Please design the screw that clamps the ground cable in its terminal; one a box, 1,500 a year. The cable is 6 AWG to 2/0, copper or aluminium, and the joint must stay tight through years of warming and cooling in a dry room.

The terminal is tinned aluminium. Taking the floor of its 13 mm cable bore as datum, the M12 x 1.25 thread starts at the terminal's top face, 26 mm up, and stops 3 mm above the floor. The screw must close to 1 mm from the floor, less than one strand of the thinnest cable, and should then not stand out of the terminal.

It is driven from above with a 6 mm hexagon key, to 12 N m.

The terminal is aluminium, so the screw is too: 6061-T6, tinned. Both then expand alike, and the clamping force changes little with temperature. It is turned from bar, threaded and broached.

The screw is 22 mm long. Closed to 1 mm, its top is 23 mm above the floor, 3 mm below the terminal's face. The nose has a 3 mm chamfer, because the thread ends 3 mm above the floor and a full-diameter end would jam there. The chamfer also leaves a 6 mm flat to press the strands.

The socket is 6 mm across flats and 9 mm deep, as aluminium needs the depth. At 12 N m its faces see about 12,000 / (6 x 9 x 1.73 x 0.87) = 148 MPa on average. A pilot hole runs 2 mm deeper, plus its drill point, to take the broach's chips. About 9 mm of solid metal remains below.

CAD program (build123d, mm):

```python
"""Ground set screw. z = 0 is the end of its nose, 1 mm above the bore's floor when closed; the socket is at the top."""

from collections import namedtuple
from math import radians, tan
from build123d import *

Lug = namedtuple("Lug", "width tang tang_t barrel height bore bore_at screw pitch screw_l nose key socket stud_hole")
GROUND = Lug(21, 22, 5, 20, 32, 13, 12.5, 12, 1.25, 22, 3, 6, 9, 6.4)
CHIP_ROOM = 2
SCREW_CHAMFER = 1
UP = (Align.CENTER, Align.CENTER, Align.MIN)
DOWN = (Align.CENTER, Align.CENTER, Align.MAX)
size = GROUND

floor = size.screw_l - size.socket - CHIP_ROOM
with BuildPart() as part:
    Cylinder(size.screw / 2, size.screw_l, align=UP)
    chamfer(part.edges().sort_by(Axis.Z)[0], size.nose)
    chamfer(part.edges().sort_by(Axis.Z)[-1], SCREW_CHAMFER)
    with BuildSketch(Plane.XY.offset(size.screw_l)):
        RegularPolygon(size.key / 2, 6, major_radius=False)
    extrude(amount=-size.socket, mode=Mode.SUBTRACT)
    with Locations((0, 0, floor)):  # pilot hole of the socket
        Cylinder(size.key / 2, CHIP_ROOM, align=UP, mode=Mode.SUBTRACT)
        Cone(0, size.key / 2, size.key / 2 / tan(radians(59)), align=DOWN, mode=Mode.SUBTRACT)

result = part.part
```
